Inside a 12 kV vacuum interrupter, the electric field is most dangerous where the ceramic tube meets its metal end cups. A shield at each end has to take the field off that joint.

Sizes in mm, from the inner face of the cup's floor, on the interrupter's axis.
- The floor is flat out to a radius of 31; the shield stands on it and has the cup's potential.
- The ceramic begins at height 8, with a bore of 76.
- At one end a bellows 52 across stands on the same floor, at the other a getter ring of 50.
- A moving shield, 57.6 across, comes down to height 23.
- A floating shield, 70 across, begins at height 41 or more.
- 75 kV impulse across the open contacts.
- Vacuum below 0.01 Pa for life; the part goes through the brazing furnace with the interrupter.
- Six per breaker, 9000 a year.

To relieve the joint, metal at the cup's potential must stand in front of it. The shield is a shallow cup, 66 across and 20 high. Its wall rises 12 past the end of the ceramic and stays 5 inside the bore. It ends 3 below the lowest position of the moving shield and leaves at least 21 of vacuum to the floating one.

I draw it from 0.8 stainless sheet. At 9000 a year a die pays, and a blank of about 97 for a cup of 66 is a ratio of 1.5, which one draw manages. 304 survives the furnace and gives off little gas. Nickel plating lets the braze wet it.

A sharp rim would concentrate the field again, so the pierced cups are tumbled until their edges are round.

The hole in the floor is 53. It clears the bellows by 0.5 all round and the getter ring by 1.5, so one piece serves both ends. A flat ring almost 4 wide remains for the braze.

CAD program (OpenSCAD, mm):

```openscad
// End shield. Takes the field off the brazed edge of the ceramic.

$fn = 192;

SHIELD_T = 0.8;
END_SHIELD_HOLE = 53;
END_SHIELD_R = 33;       // outside radius
END_SHIELD_H = 20;
END_SHIELD_INSIDE = 2;   // inside radius of the fold

function arc(centre, r, from, to, steps = 24) =
    [for (i = [0 : steps])
        let (a = from + (to - from) * i / steps)
        centre + r * [cos(a), sin(a)]];

// A sheet folded up at its rim and turned about the axis, open in the middle.
module drawn_shell(thick, inside, r, h, hole) {
    outside = inside + thick;
    centre = [r - outside, outside];

    rotate_extrude()
        polygon(concat(
            [[hole / 2, 0]],
            arc(centre, outside, -90, 0),
            [[r, h], [r - thick, h]],
            arc(centre, inside, 0, -90),
            [[hole / 2, thick]]
        ));
}

drawn_shell(SHIELD_T, END_SHIELD_INSIDE, END_SHIELD_R, END_SHIELD_H, END_SHIELD_HOLE);
```
